A 4.2 kg battery pack rides on top of a drone's plastic tank. Design its seat, so that the pack slides in from the rear and is strapped down without tools.

All positions count from the pack's centre line and mid-length. Over its corner bumpers the pack is 174 mm wide, 236 long and 85 high. Its walls lie 3 mm inside the bumpers, which are 33 mm wide, 26 long and 16 high. It stands on two rubber runners, 26 mm wide and 3 high, centred 71 mm each side and glued to the seat.

The tank offers a flat 188 mm wide and four M5 threads at ±40 and ±90 mm, each up to 1.2 mm out of place; the screws have 12 mm washers. One strap, 25 mm wide, goes over the middle; one of 20 mm goes round the rear end, between upper and lower bumpers.

A hard landing gives 3 g, or 124 N. Spray must run off. 400 a year.

At 400 a year, folded sheet needs no tool of its own. I take 2 mm 5052-H32, laser cut, with both sides and a front lip folded up at 2 mm inside radius, then tumbled so that no edge cuts the straps.

The sides are 16 mm high and 176 mm apart, 1 mm clear of the bumpers each side. The lip is 60 mm wide. It fits between the front bumpers and stops the pack's own wall.

A slot of 28 x 4 mm in each side takes the middle strap. Near the rear, two ears rise to 50 mm. Their upright slots are centred 33 mm up, so the rear strap passes between the bumpers and holds the pack against the lip.

The screw holes are 8 mm, which gives M5 screws 1.5 mm of play all round.

The floor is plain, and the runners are glued to it over their full length.

Fourteen slanted slots of 56 x 8 mm would save about 33 g, but they wouldn't drain. The floor lies flat on the tank, which would shut them from below, so together they could hold 12 ml of spray under the pack. Spray runs off the plain floor at the open rear end, and at the front through the 28 mm between the lip and each runner.

The part in CadQuery (millimetres):

```python
"""Battery tray. The pack slides in from the rear, up to the front lip; the two ears take the strap that holds it there."""

import cadquery as cq

TRAY_HOLE = 8
BATTERY = (174, 236, 85)
BUMPER_OUT = 3
TRAY_T, TRAY_ENDS, TRAY_SIDE, TRAY_BOLT, STRAP_W = 2, (-112, 124), 16, (40, 90), 25  # stiff enough for the tumbler
TRAY_LIP_W, TRAY_EAR_Y, TRAY_EAR, REAR_STRAP_W, REAR_STRAP_Z = 60, 82, (20, 50), 20, 33


def quad(x, y):
    """Four places, mirrored about both axes."""
    return [(x, y), (-x, y), (-x, -y), (x, -y)]


def slab(xs, ys, zs):
    """A block between two values on each axis."""
    size = [abs(b - a) for a, b in (xs, ys, zs)]
    return cq.Workplane(origin=(min(xs), min(ys), min(zs))).box(*size, centered=False)


TRAY_X = BATTERY[0] / 2 + 1  # inside of the tray's sides
TRAY_SLOT = (STRAP_W + 3, 4, 10.5)  # length, height and the height of its middle
EAR_SLOT = (TRAY_SLOT[1], REAR_STRAP_W + 3)
CASE_Y = BATTERY[1] / 2 - BUMPER_OUT  # the pack's walls


def channel_section(plane, inside, height):
    """The tray's sheet, folded up at both sides."""
    t, outside = TRAY_T, inside + TRAY_T
    return (
        plane.moveTo(-outside, height)
        .lineTo(-outside, 2 * t)
        .tangentArcPoint((2 * t, -2 * t))
        .lineTo(outside - 2 * t, 0)
        .tangentArcPoint((2 * t, 2 * t))
        .lineTo(outside, height)
        .lineTo(inside, height)
        .lineTo(inside, 2 * t)
        .tangentArcPoint((-t, -t))
        .lineTo(t - inside, t)
        .tangentArcPoint((-t, t))
        .lineTo(-inside, height)
        .close()
    )


(front, rear), (ear_w, ear_h) = TRAY_ENDS, TRAY_EAR
lip = (
    channel_section(cq.Workplane("YZ", origin=(-TRAY_LIP_W / 2, 0, 0)), CASE_Y, TRAY_SIDE)
    .extrude(TRAY_LIP_W)
    .cut(slab((-TRAY_LIP_W, TRAY_LIP_W), (front, rear), (-TRAY_SIDE, 2 * TRAY_SIDE)))
)

tray = channel_section(cq.Workplane("XZ", origin=(0, rear, 0)), TRAY_X, ear_h).extrude(rear - front)
for ys in ((front, TRAY_EAR_Y - ear_w / 2), (TRAY_EAR_Y + ear_w / 2, rear)):
    tray = tray.cut(slab((-2 * TRAY_X, 2 * TRAY_X), ys, (TRAY_SIDE, ear_h)))
tray = tray.edges("|X").edges(">Z").fillet(4)
tray = tray.union(lip)
tray = tray.cut(cq.Workplane().pushPoints(quad(*TRAY_BOLT)).circle(TRAY_HOLE / 2).extrude(TRAY_T))
for y, z, (w, h) in ((0, TRAY_SLOT[2], TRAY_SLOT[:2]), (TRAY_EAR_Y, REAR_STRAP_Z, EAR_SLOT)):
    tray = tray.cut(cq.Workplane(origin=(0, y, z)).box(2 * (TRAY_X + 5), w, h).edges("|X").fillet(1))

result = tray
```
